- Job: the seat of a torch-cleaning station of 12.6 kg, on a square tube of 50 that it is welded to.
- Datum: the station's centre; x toward the robot, y away from the track's middle.
- The station's body is 216 by 190. Its four ears, 4 thick, take M6 screws at x ±85, y ±108, and end at y ±123.
- The tube runs along x under the shelf, with its middle at y +10. It travels with the track's carriage, at up to 0.8 m/s, and brakes from that within 140.
- Cut wire ends drop beside the station's corner, as far as x 280 and y -160. They shouldn't fall on the track.
- Screws go in from above, and nobody should have to hold nuts below.
- Needed: 100 a year.

One flat plate can be both the seat and the floor of the catch tray, so I cut it by laser from S235, 6 thick. The main part is 226 by 246, just covering the ears. A tongue of 74 width runs out from one corner to x 285 and y -164, under the place where the wire ends drop. Flat, it would miss its job: the carriage brakes at 0.8² / (2 x 0.14) = 2.3 m/s², and round wire ends would roll off onto the track. So it has a rim 30 high, of 2 mm steel strip, welded on all round the tongue from x 113 to its end, and also across it at x 113. Inside the rim the floor reaches x 283 and y -162, just past the farthest drop. The carriage brakes in both directions, and without that fourth side the wire ends would roll back toward the station and off the plate's bare edge. The wire ends must still be taken out now and then.

The thickness comes from the threads: an M6 gets six turns in the plate, and no nuts are needed. Bending is slight. Half the station's weight acts 93 outside the tube, about 6 N m on a section 226 wide, or 4 MPa.

CAD program (CadQuery, mm):

```python
"""Cleaner shelf."""

import cadquery as cq

SHELF_T = 6
CLEANER_Y = 262
CLEANER_L, CLEANER_W, CLEANER_HOLES = 216, 190, (170, 216)
TRAY_L, TRAY_Y = 177, (98, 172)
RIM_H, RIM_T = 30, 2  # steel strip, bent and welded on

tray_w = TRAY_Y[1] - TRAY_Y[0]
tray_y = TRAY_Y[0] - CLEANER_Y

# catches the wire ends
tray = (
    cq.Workplane("XY", origin=(CLEANER_L / 2 - 30, tray_y, 0))
    .box(TRAY_L + 30, tray_w, SHELF_T, centered=False)
    .edges("|Z")
    .fillet(6)
)

# the rim keeps the wire ends in as the carriage brakes
rim = (
    cq.Workplane("XY", origin=(CLEANER_L / 2 + 5, tray_y, SHELF_T))
    .box(TRAY_L - 5, tray_w, RIM_H, centered=False)
    .edges("|Z")
    .fillet(6)
    .faces("<Z or >Z")
    .shell(-RIM_T)
)

shelf = (
    cq.Workplane("XY")
    .rect(CLEANER_L + 10, CLEANER_W + 56)
    .extrude(SHELF_T)
    .edges("|Z")
    .fillet(8)
    .union(tray)
    .faces(">Z")
    .workplane(origin=(0, 0, SHELF_T))
    .rect(*CLEANER_HOLES, forConstruction=True)
    .vertices()
    .hole(6)  # M6
    .union(rim)
)

result = shelf
```
